Please close the underside of a robot's base, where 400 V wiring lies, against dust and fingers.

The base has a round opening of 580 mm with a milled face round it, 650 mm across. Sixteen M6 threads are spaced evenly on a 610 mm circle. A rubber gasket lies on the face, 1.6 mm thick when squeezed. The robot's feet stand 12 mm below that face, and nothing may reach below them, screw heads included, because the robot is also set down on a flat floor. On its pedestal the part is fitted from below, through a hole of 660 mm. It bears no load but its own weight and the gasket's pressure. Quantity: 1,000 a year.

Height decides the thickness. Of the 12 mm, the gasket takes 1.6 and the head of an M6 cap screw 6, which leaves 4.4 mm. A 4 mm plate keeps the heads 0.4 mm above the floor.

It is a plain disc of mild steel, cut by laser with its sixteen 6.6 mm holes in the same run; no forming is needed. The screws are 120 mm apart, and over that span 4 mm of steel presses the gasket better than thin sheet would. The disc weighs 10 kg, which one person can hold up while starting the screws.

At 640 mm across it passes the pedestal's hole with 10 mm all round and stays 5 mm inside the edge of the milled face.

The part in OpenSCAD (millimetres):

```openscad
// Bottom cover.

$fn = 96;

CLEAR_6 = 6.6;

HATCH_D = 640;
HATCH_OPENING = 580;
HATCH_SCREWS = 16;
t = 4;

// Places on a circle, so many evenly.
module ring_of(d, count) {
    for (k = [0 : count - 1])
        rotate(360 * k / count)
            translate([d / 2, 0])
                children();
}

linear_extrude(t)
    difference() {
        circle(d = HATCH_D, $fn = 384);
        ring_of((HATCH_D + HATCH_OPENING) / 2, HATCH_SCREWS)
            circle(d = CLEAR_6);
    }
```
